We need a small gear that lets a gearmotor turn the latch cam of a plate shaker. The motor hangs under a 6 mm aluminium plate and the cam lies on top. Heights are from the motor's mounting face, which is the plate's underside.

- Motor shaft: 3 mm, D-shaped, flat 1 mm from the centre. The flat starts at 2 mm and the shaft ends at 10 mm.
- Cam: 60 teeth, module 0.5, 20°, profile shift −0.3, teeth from 6.05 to 10.05 mm high, axis 18.5 mm away.
- Plate: bored 4.5 mm on the shaft's axis from 1.8 to 6 mm. The gear is to be carried there, since the motor's bush should not take the tooth load.

The motor is limited to 0.25 N m. The cam turns 150° and back for each plate loaded. Teeth and bore are greased. Volume is 1,000 a year.

An axis distance of 18.5 mm at module 0.5 leaves 14 teeth beside the cam's 60. So few teeth would be undercut at 20° without a shift of about 1 − 14/17 = 0.18. I use +0.3, which also cancels the cam's −0.3 and keeps the distance.

At the motor's limit the teeth carry 250 N mm / 3.5 mm = 71 N. The gear is hobbed from 31CrMoV9 and nitrided, so teeth and bearing neck both get a hard surface.

- The neck, 4.45 mm across and 4.2 mm long, runs in the plate's bore and takes the side load. It reaches down to 2 mm, where the shaft's flat begins.
- The neck is thinner than the 6 mm tooth root, so the hob runs out freely.
- The teeth are 3.2 mm wide, from 6.2 to 9.4 mm high: clear of the plate and wholly within the cam's teeth.
- The D-shaped bore has 0.02 mm of room all round for bonding compound; the flat carries the torque.

CAD program (FreeCAD, mm):

```python
"""Pinion. z = 0 is the underside of the teeth, 6.2 mm above the motor's mounting face."""

from math import acos, cos, degrees, radians, sin, tan

import FreeCAD as App
import Part
from FreeCAD import Vector

SEAT_PLAY = 0.02  # for retaining compound
MODULE = 0.5
PINION_TEETH = 14
SHIFT = 0.3
BACKLASH = 0.05
PINION_T = 3.2
GEARMOTOR_SHAFT_D = 3
GEARMOTOR_FLAT = 1
PINION_SEAT_D, PINION_NECK_L, PINION_PLAY = 4.5, 4.2, 0.05  # the pinion's neck runs in the plate, and spares the gearmotor's bush


def polar(r, angle):
    return Vector(r * cos(radians(angle)), r * sin(radians(angle)), 0)


def gear(teeth, shift, thickness):
    """Involute teeth of 20 degrees, one of them on +x; each flank is an arc."""
    pitch = MODULE * teeth / 2
    base, root, tip = pitch * cos(radians(20)), pitch + MODULE * (shift - 1.25), pitch + MODULE * (shift + 1)

    def flank(r, side):
        pressure = acos(min(1, base / r))
        half = degrees((MODULE * (radians(90) + 2 * shift * tan(radians(20))) - BACKLASH) / (2 * pitch) + 0.0149 - tan(pressure) + pressure)
        return polar(r, side * half)

    middle = (root + tip) / 2
    inner = Vector(root - MODULE, 0, 0)
    outline = Part.Wire([
        Part.Arc(flank(root, -1), flank(middle, -1), flank(tip, -1)).toShape(),
        Part.LineSegment(flank(tip, -1), flank(tip, 1)).toShape(),
        Part.Arc(flank(tip, 1), flank(middle, 1), flank(root, 1)).toShape(),
        Part.LineSegment(flank(root, 1), inner).toShape(),
        Part.LineSegment(inner, flank(root, -1)).toShape(),
    ])
    tooth = Part.Face(outline).extrude(Vector(0, 0, thickness))
    disc = Part.makeCylinder(root + 0.02, thickness)
    return disc.multiFuse([tooth.rotated(Vector(0, 0, 0), Vector(0, 0, 1), i * 360 / teeth) for i in range(teeth)]).removeSplitter()


def d_bore():
    bore = Part.makeCylinder(GEARMOTOR_SHAFT_D / 2 + SEAT_PLAY, 2 * PINION_NECK_L, Vector(0, 0, -PINION_NECK_L))
    flat = Part.makeBox(GEARMOTOR_SHAFT_D, 2, 2 * PINION_NECK_L,
                        Vector(-GEARMOTOR_SHAFT_D / 2, GEARMOTOR_FLAT + SEAT_PLAY, -PINION_NECK_L))
    return bore.cut(flat)


neck = Part.makeCylinder((PINION_SEAT_D - PINION_PLAY) / 2, PINION_NECK_L, Vector(0, 0, -PINION_NECK_L))
pinion = gear(PINION_TEETH, SHIFT, PINION_T).fuse(neck).cut(d_bore())

result = pinion.removeSplitter()
Part.show(result)
```
